We need the last wheel of a fine-focus reduction. It turns the tubular shaft that raises a microscope's stage.

Datum is the shaft's shoulder, 10.95 mm across. From there a seat of 8.05 mm runs 3.3 mm outward, and the wheel must stay on it without slipping. The shaft is of free-cutting steel, with a 6.1 mm bore right through. The driving pinion has 12 teeth, module 0.4, 20 degrees, profile shift +0.3. Its axis is 12.4 mm from the shaft's, and its teeth run from 0.1 mm behind the datum to 3.5 mm beyond it. The stage ratio is 12 to 50.

The wheel turns in a recess 31.4 mm across, between faces 0.4 mm behind and 3.6 mm beyond the datum. Worst torque is 330 N mm, when a user drives against the end stop. The teeth are greased. Yearly need: 2,000.

The ratio fixes 50 teeth. The pinion's +0.3 shift keeps its 12 teeth from being undercut, so the wheel takes -0.3 and the centre distance stays at 0.4 x 62 / 2 = 12.4 mm. Each tooth is cut 0.04 mm thin for backlash.

The blank is turned from free-cutting steel, hobbed and blackened. It is a plain disc, 20.56 mm over the teeth. A press fit holds it on the seat, so no screw or key has to fit in the shallow recess. The bore is 8.035 mm, because a plain 8.00 mm would be too tight: its 0.05 mm of interference would stress the hollow shaft to about 1,180 MPa, and the steel yields near 400 MPa. The 0.015 mm of interference at 8.035 mm stresses the shaft to about 350 MPa and, at a friction of 0.1, holds some 2,400 N mm against the 330 N mm needed.

The width is 3.2 mm, which leaves 0.4 mm to each face of the recess. At the 10 mm pitch radius, 330 N mm is 33 N. The teeth then see about 33 / (3.2 x 0.4 x 0.3) = 86 MPa, which this steel carries with room to spare.

The model, in build123d:

```python
"""Output wheel."""

from math import acos, cos, degrees, pi, radians, sin, tan
from build123d import *

MODULE, DRIVE_TEETH, SMALL_TEETH, WHEEL_TEETH, SHIFT, BACKLASH = 0.4, 24, 12, 50, 0.3, 0.04
UP = (0, 0, 1)
CUT = Mode.SUBTRACT
SIDES = (-1, 1)


def polar(r, angle, *z):
    return (r * cos(radians(angle)), r * sin(radians(angle)), *z)


def outline(points):
    """A sketch from corners (u, v) or (u, v, radius); a list among them is a spline on from the corner before."""
    with BuildSketch() as sketch:
        with BuildLine():
            last = points[0]
            for p in [*points[1:], points[0]]:
                run = p if isinstance(p, list) else [p]
                if run[-1][:2] != last[:2]:
                    (Spline if run is p else Line)(*[q[:2] for q in (last, *run)])
                last = run[-1]
        make_face()
        for u, v, *r in [p[-1] if isinstance(p, list) else p for p in points]:
            if any(r):
                fillet(sketch.vertices().sort_by_distance((u, v, 0))[0], r[0])
    return sketch.face()


def spin(profile, at=Pos(), mode=Mode.ADD):
    add(at * Solid.revolve(Plane.XZ * outline(profile), 360, Axis.Z), mode=mode)


def steps(start, *lengths):
    """One side of a turned profile: from z = start, each (diameter, z where it ends)."""
    ends = [start] + [z for d, z in lengths]
    return [(d / 2, z) for (d, z1), z0 in zip(lengths, ends) for z in (z0, z1)]


def hollow(outer, inner=None):
    return outer + (inner or [(0, outer[0][1]), (0, outer[-1][1])])[::-1]


def ring(outer, inner, start, end):
    return hollow(steps(start, (outer, end)), steps(start, (inner, end)))


def tip_d(count, shift=0):
    return MODULE * (count + 2 + 2 * shift)


def geared(profile, count, start, end, shift=0):
    """A turned blank with involute teeth from start to end; a tooth points along +x."""
    pressure, pitch_r = radians(20), MODULE * count / 2
    base, root, tip = pitch_r * cos(pressure), pitch_r + MODULE * (shift - 1.25), tip_d(count, shift) / 2 + 0.03
    involute = lambda a: tan(a) - a
    tooth = (MODULE * (pi / 2 + 2 * shift * tan(pressure)) - BACKLASH) / (2 * pitch_r) + involute(pressure)
    flank = [polar(r, degrees(pi / count - tooth + involute(acos(min(base / r, 1))))) for r in (root, (root + tip) / 2, tip)]
    with BuildSketch() as gap:
        with BuildLine():
            a, b = [ThreePointArc(*[(x, s * y) for x, y in flank]) for s in SIDES]
            Line(a @ 0, b @ 0)
            Polyline(a @ 1, (tip + 0.3, 0), b @ 1)
        make_face()
    with BuildPart() as gear:
        spin(profile)
        with BuildSketch(Plane.XY.offset(start)):
            with PolarLocations(0, count, 180 / count):
                add(gap.sketch)
        extrude(amount=end - start, dir=UP, mode=CUT)
    return gear.part


SMALL_D, DRIVE_D, WHEEL_D, ARBOR_D = tip_d(SMALL_TEETH, SHIFT), tip_d(DRIVE_TEETH), tip_d(WHEEL_TEETH, -SHIFT), 4.03
GEARS = {  # blank, teeth, their two ends, profile shift
    "Focus pinion": (hollow(steps(-5, (DRIVE_D, 5), (8.4, 19), (10.95, 51.4), (8.05, 54.7)), steps(-5, (6.1, 54.7))), DRIVE_TEETH, -5, 5),
    "Output wheel": (ring(WHEEL_D, 8.035, 0, 3.2), WHEEL_TEETH, 0, 3.2, -SHIFT),  # a light press fit, as the shaft is hollow
    "Reduction wheel": (ring(WHEEL_D, 4, 0, 2), WHEEL_TEETH, 0, 2, -SHIFT),
    "Input pinion": (hollow(steps(67.9, (SMALL_D, 70.6), (4, 75.3)), steps(67.9, (2.48, 75.3))), SMALL_TEETH, 67.9, 70.6, SHIFT),
    "First lay pinion": (hollow(steps(55, (ARBOR_D, 63.1), (SMALL_D, 68.1), (ARBOR_D, 75.3))), SMALL_TEETH, 63.1, 68.1, SHIFT),
    "Middle pinion": (hollow(steps(63.1, (SMALL_D, 65.7), (ARBOR_D, 67.7)), steps(63.1, (2.87, 67.7))), SMALL_TEETH, 63.1, 65.7, SHIFT),
    "Last lay pinion": (hollow(steps(51.3, (SMALL_D, 54.9), (ARBOR_D, 65.3))), SMALL_TEETH, 51.3, 54.9, SHIFT),
    "Lift pinion": (hollow(steps(-30, (14, -27), (10.95, -19), (8.4, -5), (DRIVE_D, 5), (7.95, 58))), DRIVE_TEETH, -5, 5),
    "Fore pinion": (hollow(steps(-81, (7.95, -20.2), (DRIVE_D, -17)), steps(-81, (4.1, -17))), DRIVE_TEETH, -20.2, -17),
    "Cross pinion": (hollow(steps(-13.5, (5.8, -7.6), (DRIVE_D, -4.3)), steps(-13.5, (3.98, -4.3))), DRIVE_TEETH, -7.6, -4.3)}

result = geared(*GEARS['Output wheel'])
```
